A small robot's box needs a wall at the front and the same wall at the rear, four a year in all. Heights are above the ground and widths from the centre line, in mm.

- The side walls are 3 thick, with outer faces at ±100. They run the box's full length and height, from 5 to 85.
- The floor panel lies at 5 to 8.
- The deck panel lies at 82 to 85. It lifts off for service and must drop back into the same place.
- All these panels are plywood, 3 thick. Their joints are decided here, and the neighbours follow.
- An ultrasonic sensor looks out through the wall. It has two 16 mm transducers at ±15.5, height 26, and two M4 screws at ±8, height 47.
- The box is glued, except for the deck.

Everything here lies in one plane, so I cut the wall by laser from the same 3 mm plywood as its neighbours.

At each end a single finger, 26 mm high and centred at 45, passes through the side wall. Above and below it the edge is set back 3 mm, to butt against the side wall's inner face. One finger fixes the height and leaves long faces for glue.

Along the bottom are three notches for floor tabs 25 mm long, cut 0.2 mm wider so that they go together without a mallet.

The top edge is lowered by 3 mm over the middle 164 mm. The deck lies on this ledge, and the 15 mm horns left at both ends locate it sideways without any fastening of their own.

The transducers get 16.6 mm holes, 0.3 mm clear all round, and the sensor's screws get 4.5 mm holes. The wall is symmetrical about its centre line, so one drawing serves front and rear.

The model, in FreeCAD:

```python
"""End wall."""

import FreeCAD as App
import Part
from FreeCAD import Vector

CLEAR = {1.6: 1.8, 2.5: 2.9, 3: 3.4, 4: 4.5}  # clearance holes, ISO 273
PLY = 3
BOX_W = 200
BOX_Z = 5
DECK_Z = 85
TAB_PLAY = 0.1
CORNER_TAB = 18  # the walls rise this far from each corner and locate the deck
FINGER, FINGER_Z = 26, 45  # the end walls' finger in the side walls
FLOOR_TAB, FLOOR_TABS = 25, (-50, 0, 50)
TRANSDUCER_D = 16
RANGER_PITCH = 31
RANGER_Z = 26
RANGER_SCREWS = 16
RANGER_SCREW_Z = 47


def rectangle(x, y, width, height):
    """A rectangular face centred on x, y."""
    return Part.makePlane(width, height, Vector(x - width / 2, y - height / 2, 0))


def circle(x, y, radius):
    """A round face centred on x, y."""
    return Part.Face(Part.Wire(Part.makeCircle(radius, Vector(x, y, 0))))


def wall_sketch(length):
    """A wall with its ranger's holes and the notches for deck and floor; y is the height above the ground."""
    wall = rectangle(0, (BOX_Z + DECK_Z) / 2, length, DECK_Z - BOX_Z)
    cuts = [rectangle(0, DECK_Z, length - 2 * CORNER_TAB, 2 * PLY)]
    for x in FLOOR_TABS:
        cuts.append(rectangle(x, BOX_Z, FLOOR_TAB + 2 * TAB_PLAY, 2 * PLY))
    for side in (-1, 1):
        cuts.append(circle(side * RANGER_PITCH / 2, RANGER_Z, TRANSDUCER_D / 2 + 0.3))
        cuts.append(circle(side * RANGER_SCREWS / 2, RANGER_SCREW_Z, CLEAR[4] / 2))
    return wall.cut(cuts)


corners = [
    rectangle(x, FINGER_Z + side * (FINGER + DECK_Z) / 2, 2 * PLY, DECK_Z)
    for x in (-BOX_W / 2, BOX_W / 2)
    for side in (-1, 1)
]
wall = wall_sketch(BOX_W).cut(corners).extrude(Vector(0, 0, PLY))

result = wall
Part.show(result)
```
